- Carries one diamond cutter on a link of a stone-saw chain. Datum: the middle of the link's back; x in the cutting direction, z outward.
- The link has an M6 thread at x 17, and a rib across it at x −14, 8 wide, 24 long and 2.5 high.
- Cutter: a cylinder of 8 × 8.1 mm, silver-brazed, its front face leaning back by 5°. Its axis passes through x 0, y 3.3, z 25.
- The slot in the rock is 40.8 mm wide, centred on the link.
- Round the arm's nose the link's back runs on radius 149; only the cutter may touch rock.
- Load: 0.7 kN against the cutter in a full cut, 3 kN in shocks.
- Abrasive sludge; holders are changed on site.
- 240 a year.

The cutting force must not shear the screw. A slot under the base, 8.2 × 2.8 mm, fits over the link's rib, which takes 3 kN on 24 × 2.5 mm, or 50 MPa. One M6 screw then only holds the holder down, and it changes quickly. It must be tight: 3 kN at the cutter's tip, 28 mm above the rib's middle, tips the holder about the base's rear edge and pulls the screw, 47 mm ahead of that edge, with 1.8 kN. Even an M6 of class 8.8 is tightened to about 10 kN.

I mill it from 42CrMo4, which is tough and can be brazed. At 240 a year a forging die or casting tool would not pay.

The base is 60 × 36 × 8 mm, 2.4 mm clear of the slot's walls. A fin 12 mm wide and 28 mm long stands behind the cutter. Its pocket, 8.1 mm wide and 6 mm deep, grips more than half of the cutter's round and leaves 2.1 mm in front.

The fin's top falls by 10° toward the heel. Round the nose the heel then runs about 5 mm inside the cutter's tip; with a level top it would be only 0.5 mm.

CAD program (OpenSCAD, mm):

```openscad
// Tool holder A.

$fn = 96;
eps = 0.01;

CLEAR_6 = 6.6;
KERF = 40.82;
CUTTER_D = 8;
CUTTER_Z = 25;
CUTTER_SEAT = 6;
CUTTER_RAKE = 5;
TOOL_BASE = [60, 36, 8];
TOOL_FIN = [28, 12, 26.5];
TOOL_SCREW_X = 17;
TOOL_RELIEF = 10;  // the fin's top falls toward its heel, which then clears the rock round the nose
TOOL_KEY_X = -14;
TOOL_KEY = [8, 2.5];  // a rib across each link keeps the cutting force from shearing the screw
TOOL_SLOT = [TOOL_KEY[0] + 0.2, TOOL_KEY[1] + 0.3];

cutter_y = (KERF - CUTTER_D) / 2 / 5;

length = TOOL_BASE[0];
width = TOOL_BASE[1];
base = TOOL_BASE[2];

// The mouth of a tool holder's pocket; z points out of it.
module cutter_seat(y) {
    translate([0, y, CUTTER_Z])
        rotate([0, 90 - CUTTER_RAKE, 0])
            children();
}

function fin_middle(cutter_y) =
    let (limit = (TOOL_BASE[1] - TOOL_FIN[1]) / 2)
    max(-limit, min(limit, cutter_y));

module fin() {
    heel = TOOL_FIN[2] - TOOL_FIN[0] * tan(TOOL_RELIEF);
    translate([0, fin_middle(cutter_y), 0])
        rotate([90, 0, 0])
            linear_extrude(TOOL_FIN[1], center = true)
                polygon([
                    [-TOOL_FIN[0], base / 2],
                    [0, base / 2],
                    [0, TOOL_FIN[2]],
                    [-TOOL_FIN[0], heel]
                ]);
}

difference() {
    union() {
        translate([-length / 2, -width / 2, 0])
            cube([length, width, base]);
        fin();
    }

    translate([TOOL_SCREW_X, 0, -eps])
        cylinder(d = CLEAR_6, h = base + 2 * eps);

    translate([TOOL_KEY_X - TOOL_SLOT[0] / 2, -width, -eps])
        cube([TOOL_SLOT[0], 2 * width, TOOL_SLOT[1] + eps]);

    cutter_seat(cutter_y)
        translate([0, 0, -CUTTER_SEAT])
            cylinder(d = CUTTER_D + 0.1, h = CUTTER_SEAT + 1);
}
```
